Operators set a chiller's temperature and read its coolant level through this facing, which also keeps dust and splashed glycol out of the controls. In mm from the bench under the middle of the cabinet's front (x right, z up), it lies on a steel face that is flat over x ±120.6, z 397 to 473, with 12 mm square openings over four round 7 mm key caps at (-19.5, 447), (-3.5, 455), (-3.5, 440) and (-3.5, 421.5); the caps stand 0.7 mm proud of the steel and move 0.25 mm at 1.6 N. Four lamps shine from behind at x -96 and -30, z 441.5 and 454.5, and its back holds two panes, 57 × 24 at (-63, 448) for the display and 9 × 20 at (98.5, 426.5) for the level; plan on 1,500 a year.

One closed film does the sealing: keys and lamps work through it, so neither needs a hole. I use 0.3 mm polyester, which bends under a fingertip. It is embossed warm, trimmed to 240 × 70 mm, routed for the windows and given its adhesive.

The key caps stand 0.7 mm proud, so a flat film would rest on them. Each key is raised 0.8 mm, which leaves 0.1 mm over the cap before it is pressed. The raised areas are 11 mm square and fit the 12 mm openings. Their sides slope at 45°, which leaves a flat 9.4 mm square over the 7 mm cap.

The two windows are cut out at 54 × 21 and 6 × 17 mm, so that the display and the level are seen through the panes alone. Each is 3 mm smaller than its pane both ways, which leaves a 1.5 mm border to glue the pane to and closes the opening.

CAD program (CadQuery, mm):

```python
"""Overlay, drawn lying flat: x is the brief's x, y is the brief's z, and z runs outwards from the steel face."""

import cadquery as cq

OVERLAY_W, OVERLAY_H, OVERLAY_T, OVERLAY_Z = 240, 70, 0.3, 437.5
DISPLAY = (-63, 448)
DISPLAY_SIZE = (54, 21)
KEY = 11
KEY_RISE = 0.8
KEYS = [(-19.5, 447), (-3.5, 455), (-3.5, 440), (-3.5, 421.5)]
LEVEL, LEVEL_SIZE = (98.5, 426.5), (6, 17)


def slab(w, h, r, height, taper=0):
    outline = cq.Sketch().rect(w, h).vertices().fillet(r)
    return cq.Workplane("XY").placeSketch(outline).extrude(height, taper=taper)


def overlay_blank():
    blank = slab(OVERLAY_W, OVERLAY_H, 0.5, OVERLAY_T).translate((0, OVERLAY_Z, 0))
    for centre, size in ((DISPLAY, DISPLAY_SIZE), (LEVEL, LEVEL_SIZE)):
        blank = blank.cut(slab(*size, 1, OVERLAY_T).translate((*centre, 0)))
    return blank


def key_pillow():
    return slab(KEY, KEY, 1 + KEY_RISE, KEY_RISE, 45)


overlay = overlay_blank()
pillow = key_pillow()
for key in KEYS:  # embossed keys
    overlay = overlay.union(pillow.translate((*key, OVERLAY_T)))
    overlay = overlay.cut(pillow.translate((*key, 0)))

result = overlay
```
